- Top cover over the front half of a handheld tool. It carries display and keypad, facing an operator at the front.
- Datum: case rim z = 0, case front y = 0, middle x = 0 (mm).
- Case rim: 102 wide, flaring from y = 121 to 130 wide at y = 145. Screws come up through it at x = ±38.8, y = 35.
- Metal deck behind: starts at y = 145, top at z = 36. A step on it, 72 wide with its top at z = 24, reaches forward to y = 126. Screws come up through the step at x = ±26, y = 135.
- Display: 77 x 62 x 3.2, visible area 71 x 54.
- Keypad: 84 x 36 x 0.6, with a flat tail from the middle of its back.
- Front cover: two lugs at x = ±30 rise 2.7 above the rim, front faces at y = 2.7. They hook onto this part.
- The tool's open canopy leans on this part at x = 0, y = 122, z = 36.
- 2,500 a year.

Keypad and display need 98 mm one behind the other. A face that climbs at 13 degrees from 8 mm above the rim to the deck's 36 mm is 124 mm long, so both fit and both tilt toward the operator. The last stretch is level with the deck.

The part is a PC-ABS moulding with 2.5 mm walls, which leaves the front cover's lugs 0.1 to 0.2 mm of play. The display is glued in from behind against a lip 3 mm wide at the sides and 4 mm at the ends. The keypad lies in a recess 0.6 mm deep, with a 12 x 3 mm slot for its tail.

The rear wall has a notch over the deck's step, drafted 3 degrees because the mould's halves shut on each other there. Four bosses with 2.35 mm pilot holes take tapping screws from below, so no screw shows on top.

The model, in CadQuery:

```python
"""Console. The case rim, the brief's z = 0, lies at z = 62 here; x and y are the brief's."""

from math import radians, tan
import cadquery as cq

WALL = 2.5
SEAM = 0.4
SHUT_OFF = 3  # draft of notches, where the halves of a mould shut on each other
RIM = 62
TUB_HALF = 51.2
WING_FRONT = 145
BLEND = [(51, 121), (55, 134), (65.5, 145.5)]
ROUND_FEET = [(x, 35) for x in (-38.8, 38.8)]
FLANGE = 3
DECK, STEP, CAST_DRAFT = 98, 86, 2
PLINTHS = [(127, 157.5, 218.5, DECK), (109, WING_FRONT, 245.5, DECK), (72, 126, 170, STEP)]  # width, from y, to y, top
CONSOLE_SCREWS = [(x, 135) for x in (-26, 26)]
CONSOLE_HALF, CONSOLE_FRONT, SLOPE = 52.3, 70, 13
SLOPED = cq.Location((0, 0, CONSOLE_FRONT), (1, 0, 0), SLOPE)
KEYPAD, KEYPAD_AT, KEYPAD_DEPTH = (84, 36), 30, 0.6
WINDOW = (71, 54)
DISPLAY_AT = 86


def block(width, length, height, radius, draft=1, edge=0):
    """A round-cornered block on z = 0 that narrows by its draft."""
    solid = cq.Workplane("XY").rect(width, length).extrude(height, taper=draft)
    solid = solid.edges(">>Z[1]").fillet(radius)
    if edge:
        solid = solid.faces(">Z").edges().fillet(edge)
    return solid


def pegs(points, z, diameter, height, draft=1):
    """Round bosses or core pins on z that narrow by their draft; they hang down if the height is negative."""
    cone = cq.Solid.makeCone(
        diameter / 2,
        diameter / 2 - lean(abs(height), draft),
        abs(height),
        cq.Vector(0, 0, 0),
        cq.Vector(0, 0, height),
    )
    return cq.Workplane(obj=cq.Compound.makeCompound([cone.moved(cq.Location((x, y, z))) for x, y in points]))


def lean(height, draft):
    return height * tan(radians(draft))


def sloped_cutter(size, radius, at, depth, height):
    """A round-cornered cutter that starts at a depth under the slope and goes straight up."""
    face = cq.Sketch().rect(*size).vertices().fillet(radius).reset().faces().val()
    face = face.moved(SLOPED * cq.Location((0, at, -depth)))
    return cq.Workplane(obj=cq.Solid.extrudeLinear(face, cq.Vector(0, 0, height)))


def console_form(inset):
    above = cq.Workplane(cq.Plane(SLOPED * cq.Location((0, 0, -inset)))).rect(400, 400).extrude(100)
    return (
        block(2 * (CONSOLE_HALF - inset), WING_FRONT - SEAM - 2 * inset, DECK - RIM - inset, 5.5 - inset, 2)
        .translate((0, (WING_FRONT - SEAM) / 2, RIM))
        .cut(above)
        .faces()
        .filter(lambda f: f.normalAt().z > 0.5)
        .edges("(not |X) or <Y or >Y")  # all but the crest between slope and deck
        .fillet(3.5 - inset)
    )


def console_room():
    notch = block(
        PLINTHS[2][0] + 2 * (SEAM + lean(STEP - RIM, SHUT_OFF - CAST_DRAFT)), 13, STEP - RIM + SEAM, 3, SHUT_OFF, edge=2
    )
    return console_form(WALL).union(notch.translate((0, WING_FRONT, RIM)))


def make_console():
    """The whole console, with the flange that covers the case's flare."""
    flange = (
        cq.Workplane("XY", origin=(0, 0, RIM))
        .moveTo(*BLEND[0])
        .threePointArc(*BLEND[1:])
        .lineTo(TUB_HALF - 6, BLEND[2][1])
        .lineTo(TUB_HALF - 6, BLEND[0][1])
        .close()
        .extrude(FLANGE)
        .cut(
            cq.Workplane("XY", origin=(0, WING_FRONT - 2 * SEAM, RIM))
            .box(200, 10, 10, centered=(True, False, True))
        )
        .mirror("YZ", union=True)
    )
    console = console_form(0).union(flange).cut(console_room())

    bosses = (
        pegs(ROUND_FEET, RIM + 16, 6.6, -16)
        .union(pegs(CONSOLE_SCREWS, STEP + 16, 6.6, -16))
        .intersect(console_form(WALL / 2))
    )
    console = console.union(bosses)
    for points, foot, depth in ((ROUND_FEET, RIM, 11), (CONSOLE_SCREWS, STEP, 9)):
        console = console.cut(pegs(points, foot, 2.35, depth, 0.5))

    keypad = sloped_cutter((KEYPAD[0] + 0.8, KEYPAD[1] + 0.8), 3.4, KEYPAD_AT, KEYPAD_DEPTH, 1)
    return console.cut(keypad).cut(console_windows())


def console_windows():
    """The display's window and a slot for the keypad's tail."""
    display = sloped_cutter(WINDOW, 1, DISPLAY_AT, WALL, WALL + 1)
    tail = sloped_cutter((12, 3), 1, KEYPAD_AT, WALL, WALL + 1)
    return display.union(tail)


result = make_console()
```
